Frame and fixed grip of a one-handed bar clamp. In mm: x along the bar from the pad's face, y toward the handles, z from mid-plane.
- Bar 7×3 slides on y=z=0.
- Pad's slot: 12.6 wide, x=2.3–3.8, y=−16 to −32.8, toed 1.5°; 155 N along +x at y=−24.
- Trigger: 9.8 thick, forked 3.4; pin Ø2.5×10 at (15.2,−5.8); stops at x=9.1 (y=11–15) and, after 17°, at (24.1,22.9); hand squeezes 100 N near y=41.
- Drive plates: 9.7 wide, 2.4 together, y=−8 to 10, from x=18.5, travel 4.5; spring Ø9.2 seats at x=28.6.
- Brake plates: 9.7 wide, 1.6 together, y=−8.5 to 8, feet at x=32.4, stopped square; spring Ø9.2 seats at x=37.4.
- Release lever: 3.6 thick, pin Ø2×8 at (37.1,12), swings −14° to 11°.
- Covers at z=±5.1: pegs Ø2×2.2 at (28.6,12.4), (39.7,6); posts Ø4.6 at (11,−24), (18.5,−15), meeting Ø6.8 bosses at z=−1.1.
- 200,000 yearly.

The body has to guide, house and be held, so I mould it in one piece of PA6-GF30, parted in the bar's plane.

The rooms for the drive open on both faces. Plates and springs drop in from the side, and the covers shut them in. Slides form the bar's openings, 7.3 × 3.4 mm. These lie about 33 mm apart; the wider their spacing, the less the tilting bar presses on them.

A shoulder at x = 18.5 squares the drive plates. A ledge at x = 34 stops the brake plates when they stand square. Inside the trigger's fork, a land 3.1 mm thick carries the pin, and a beam of the same thickness takes the grip's load to the front guide.

The grip is a T: a 9 mm wide rim for the palm and a 2.6 mm web. A bead on the web's front edge stops the trigger. The arm has a 2.2 mm web inside its rim, which the cover posts pass through.

The part in CadQuery (millimetres):

```python
"""Body."""

import math

import cadquery as cq

bar_width = 7
bar_thick = 3
slope = 1
wall = 1.8
web_half = 1.1
frame_half = 5.1
frame_edge = 0.5
play, guide_play, guide_corner = 0.2, 0.15, 0.7
post_d = 4.6
peg_d, peg_length, peg_grip = 2, 2.2, 0.07  # pressed into the frame, at the covers' far ends
pad_heel = -13.5
pad_tip = -34.5
flange_front, flange_back, flange_half, flange_heel, flange_tip, flange_corner = 2.3, 3.8, 6.3, -16, -32.8, 3.8
toe_in = 1.5  # each pad's tip leads, so that the faces come parallel under load
arm_tip, neck = -31.2, flange_back - 0.5
body_outline = [(neck, arm_tip, 0), (18.7, arm_tip, 6), (30, -10.3, 6), (39.2, -9.1, 4), (42, 0, 20), (42.3, 8.8, 2.5),
                (32.4, 8.8, 0), (32.4, 15.2, 2), (7.3, 15.2, 2), (7.5, 3, 40), (12.3, -13.8, 6), (neck, -17.9, 0)]
body_screws, body_pegs = [(11, -24), (18.5, -15)], [(28.6, 12.4), (39.7, 6)]
grip_half, grip_web_half, grip_blend, bead_half, bead_width = 4.5, 1.3, 1, 1.55, 1.5
grip_rim = [(29.5, 8, 0), (40.7, 8, 0), (40.7, 14.7, 1.5), (36.5, 14.7, 1.5), (33.1, 18.5, 7), (39.5, 38.5, 120), (43, 55.8, 1.2),
            (39.2, 58, 0.8), (38.3, 56.2, 0.7), (40.7, 54.8, 0.5), (37.6, 39, 120), (29.5, 13.5, 0)]
grip_front = (20.3, 14.3), (38.9, 56.8)
grip_web = [(28, 12, 0), (31.5, 17, 0), (38.6, 39, 0), (41.7, 55.5, 0), (39.5, 56.4, 0), (20.9, 14, 0)]
recess_outline, recess_floor = [(32.6, 8.5, 0), (35, 8.5, 0), (35, 13.3, 2), (32.6, 18.5, 0.5)], 3.4
drive_x, drive_floor, spring_seat, heel_stop, root_x, cup_half = 18.5, -8.3, 28.6, 9.1, 26.1, 4.8
fulcrum_x, square_stop, brake_seat, brake_floor, brake_roof = 32.4, 34, 37.4, -8.7, 8.2
mouth = [(heel_stop, 11, 0), (root_x, 11, 0), (root_x, 19, 0), (heel_stop, 19, 0)]
drive_room = [(0, -35, 0), (spring_seat, -35, 0), (spring_seat, cup_half, 0.3), (root_x, cup_half, 0.5), (root_x, 20, 0), (0, 20, 0),
              (8.6, 10.2, 0), (11, 2, 20), (12.1, -5.5, 5), (12.3, -11, 0), (0, -11, 0)]
arm_web = [(0, -35, 0), (30, -35, 0), (30, drive_floor - 1, 0), (0, drive_floor - 1, 0)]
land_outline = [(11.5, -11, 0), (29, -11, 0), (30, -cup_half, 0), (26.8, -cup_half, 0.5), (root_x, drive_floor, 0.8), (drive_x, drive_floor, 0.2),
                (drive_x, -3.5, 0), (10.5, -3.5, 0)]  # carries the trigger's pin; its edges square the drive plates and centre them and their spring for the bar
beam_outline = [(8.8, 3.5, 0), (18.2, 3.5, 0), (18.2, 10.3, 0.5), (27, 10.3, 0), (27, 15, 0), (23.4, 16, 1), (26.2, 25, 0), (25.1, 25, 0), (21.8, 17.6, 10),
                (13.4, 17.6, 5), (8.4, 14, 0)]  # carries the grip's load to the front guide, inside the trigger
brake_room = [(fulcrum_x + 0.05, brake_floor, 0.1), (square_stop + 0.3, brake_floor, 0.4), (35.3, -cup_half, 0.5), (brake_seat, -cup_half, 0.3),
              (brake_seat, cup_half, 0.3), (square_stop, cup_half, 0.3), (square_stop, brake_roof, 0.3), (29, brake_roof, 0.3)]  # the plates can cock 9 degrees, to the lever's stop
lever_room = [(27.4, 5.7, 2.3), (55, 5.4, 0), (55, 20, 0), (27.4, 14, 2)]
pivot = (15.2, -5.8)
pivot_d = 2.5
shoulder = 17.3
lever_pivot, lever_pin_d, lever_pin_length, lever_half = (37.1, 12), 2, 8, 1.8  # the pin lies in both cheeks of the ear, its grooved end in the back one


def outline(corners, inset=0):
    """The closed outline through (x, y, radius) corners, listed counterclockwise."""
    points = [cq.Vector(x, y) for x, y, _ in corners]
    path = cq.Workplane()
    for i, (_, _, radius) in enumerate(corners):
        before = (points[i] - points[i - 1]).normalized()
        after = (points[(i + 1) % len(points)] - points[i]).normalized()
        turn = math.atan2(before.cross(after).z, before.dot(after))
        corner = points[i] + (after - before) * (inset / math.sin(turn))
        if radius:
            radius -= math.copysign(1, turn) * inset
        reach = radius * math.tan(abs(turn) / 2)
        start, end = corner - before * reach, corner + after * reach
        path = path.lineTo(start.x, start.y) if i else path.moveTo(start.x, start.y)
        if radius:
            middle = corner + (after - before).normalized() * (radius / math.cos(turn / 2) - radius)
            path = path.threePointArc((middle.x, middle.y), (end.x, end.y))
    return path.close()


def drafted(corners, height, angle=slope, edge=0, inset=0):
    """The outline raised from z = 0, its sides leaning in by the draft angle and its top edge rounded."""
    lean = height * math.tan(math.radians(angle))
    bottom = outline(corners, inset).val()
    top = outline(corners, inset + lean).val().translate(cq.Vector(0, 0, height))
    prism = cq.Workplane(obj=cq.Solid.makeLoft([bottom, top], True))
    return prism.faces(">Z").edges().fillet(edge) if edge else prism


def flange():
    """The plate that a pad slides onto."""
    corners = [(flange_front, flange_tip, 0), (flange_back, flange_tip, 0), (flange_back, flange_heel, 0), (flange_front, flange_heel, 0)]
    half = drafted(corners, flange_half, slope / 2)
    plate = half.union(half.mirror("XY"))
    plate = plate.edges("|X and (<Z or >Z)").edges("<Y").fillet(flange_corner)
    middle = (pad_heel + pad_tip) / 2
    return plate.rotate((0, middle, 0), (0, middle, 1), -toe_in)


def bar_way(start, end):
    """An opening for the bar through the body."""
    return (
        cq.Workplane("YZ", origin=(start, 0, 0))
        .rect(bar_width + 2 * guide_play, bar_thick + 2 * play)
        .extrude(end - start)
        .edges("|X")
        .fillet(guide_corner)
    )


def lever_pocket():
    """The release lever's room between the two cheeks of the ear, open to the rear."""
    near = lever_half + play / 2
    far = near + 30 * math.tan(math.radians(slope / 2))
    pocket = (
        cq.Workplane("XZ")
        .polyline([(root_x, -near), (root_x + 30, -far), (root_x + 30, far), (root_x, near)])
        .close()
        .extrude(25, both=True)
    )
    return pocket.intersect(outline(lever_room).extrude(frame_half, both=True))


def lever_pin_hole():
    """Through the ear's back cheek, and blind in the front one."""
    return cq.Workplane(origin=(*lever_pivot, -grip_half)).circle(lever_pin_d / 2).extrude(lever_pin_length + play)


def peg_holes(places):
    """Blind hexagonal holes in the frame's front face; a cover's round pegs crush on their flats."""
    return (
        cq.Workplane(origin=(0, 0, frame_half))
        .pushPoints(places)
        .polygon(6, (peg_d - peg_grip) / math.cos(math.pi / 6))
        .extrude(-peg_length - play)
    )


body = drafted(body_outline, frame_half, edge=frame_edge)
body = body.union(drafted(grip_rim, grip_half, edge=frame_edge))

# room for the trigger and the drive, open toward the handles
room = drafted(body_outline, frame_half, -slope, inset=wall).union(drafted(mouth, frame_half, -slope))
body = body.cut(room.intersect(drafted(drive_room, frame_half, -slope)))

# web of the arm
body = body.union(drafted(body_outline, web_half, inset=wall / 2).intersect(drafted(arm_web, web_half)))

# web of the grip, blended into the rim
body = body.union(drafted(grip_web, grip_web_half))
body = body.edges(
    cq.selectors.BoxSelector((31, shoulder, grip_web_half - 0.1), (45, 50, grip_web_half + 0.1))
).fillet(grip_blend)

# bead along the grip's front edge
a, b = grip_front
bead = [(*a, 0), (a[0] + bead_width, a[1] - 0.5, 0), (b[0] + bead_width, b[1] - 0.5, 0), (*b, 0)]
body = body.union(drafted(bead, bead_half))

for corners in (land_outline, beam_outline):
    body = body.union(drafted(corners, bead_half))
body = body.cut(drafted(brake_room, frame_half, -slope))
body = body.cut(outline(recess_outline).extrude(frame_half).translate((0, 0, recess_floor)))
body = body.cut(peg_holes(body_pegs))
body = body.union(body.mirror("XY"))
body = body.union(flange())

body = body.cut(cq.Workplane().pushPoints(body_screws).circle((post_d + play) / 2).extrude(2 * frame_half, both=True))
body = body.cut(cq.Workplane().pushPoints([pivot]).circle((pivot_d + play) / 2).extrude(2 * frame_half, both=True))
body = body.cut(bar_way(0, 50)).cut(lever_pocket()).cut(lever_pin_hole())

result = body
```
